A folding drone arm swings 45° by hand about this pivot, which also holds two 2 mm glass-epoxy plates 22 mm apart. The arm's aluminium clamp has an 8 mm bore 20.8 mm long and runs between two 0.5 mm shims, and each plate offers a 5 mm reamed hole and is held from outside by an M3 screw on a washer 9 mm across and 0.8 mm thick. In flight the arm puts a bending moment of 6.1 N m on the pivot, outdoors and in damp air; 800 are needed a year.

The moment decides this part. Screws alone would work loose under it, so each end has a spigot, 4.95 mm in diameter, that stands in the plate's 5 mm hole. Over 23.8 mm between the spigots' middles, 6.1 N m becomes about 255 N at each end, or 21 MPa of shear in the spigot around its M3 thread.

The body is 7.95 mm in diameter, which leaves 0.05 mm for the clamp to turn. If half the moment acts at mid-height, it bends at about 62 MPa. Stainless 303 carries that, resists damp and turns well.

The shoulders are 22 mm apart and set the plates' gap. The spigots are 1.8 mm long in 2 mm plates, so the screws, whose washers span the 5 mm holes, clamp the plates and not the spigots' ends. A bore runs right through, tapped M3 for 8 mm from each end. The outer edges have 0.3 mm chamfers.

CAD program (FreeCAD, mm):

```python
"""Post."""

import FreeCAD as App
import Part
from FreeCAD import Vector

CORE = {2: 1.6, 2.5: 2.05, 3: 2.5, 4: 3.3}  # tap drills
LEAD_IN = 0.3
PLATE_GAP = 22
POST_D, POST_PLAY, POST_THREAD, POST_SPIGOT = 8, 0.05, 8, (5, 1.8)  # the spigots take the arm's bending moment into both plates


def turned(profile):
    """Revolves a closed (radius, z) outline about z."""
    points = [Vector(r, 0, z) for r, z in profile]
    face = Part.Face(Part.makePolygon(points + points[:1]))
    return face.revolve(Vector(0, 0, 0), Vector(0, 0, 1), 360)


def post_profile(d, height, spigot=None):
    """The outside of a post from its foot to its top; a spigot stands out at each end."""
    r, c = d / 2, LEAD_IN
    foot = [(r - c, 0), (r, c)]
    if spigot:
        r, length = (spigot[0] - POST_PLAY) / 2, spigot[1]
        foot = [(r - c, -length), (r, c - length), (r, 0), *foot]
    return foot + [(r, height - z) for r, z in reversed(foot)]


POST_PROFILE = post_profile(POST_D - POST_PLAY, PLATE_GAP, POST_SPIGOT)
profile = POST_PROFILE
thread = 3

foot, top = profile[0][1], profile[-1][1]
pillar = turned([(CORE[thread] / 2, foot), *profile, (CORE[thread] / 2, top)])
for z in (foot, top - POST_THREAD):
    pillar = pillar.cut(Part.makeCylinder(thread / 2, POST_THREAD, Vector(0, 0, z)))

result = pillar
Part.show(result)
```
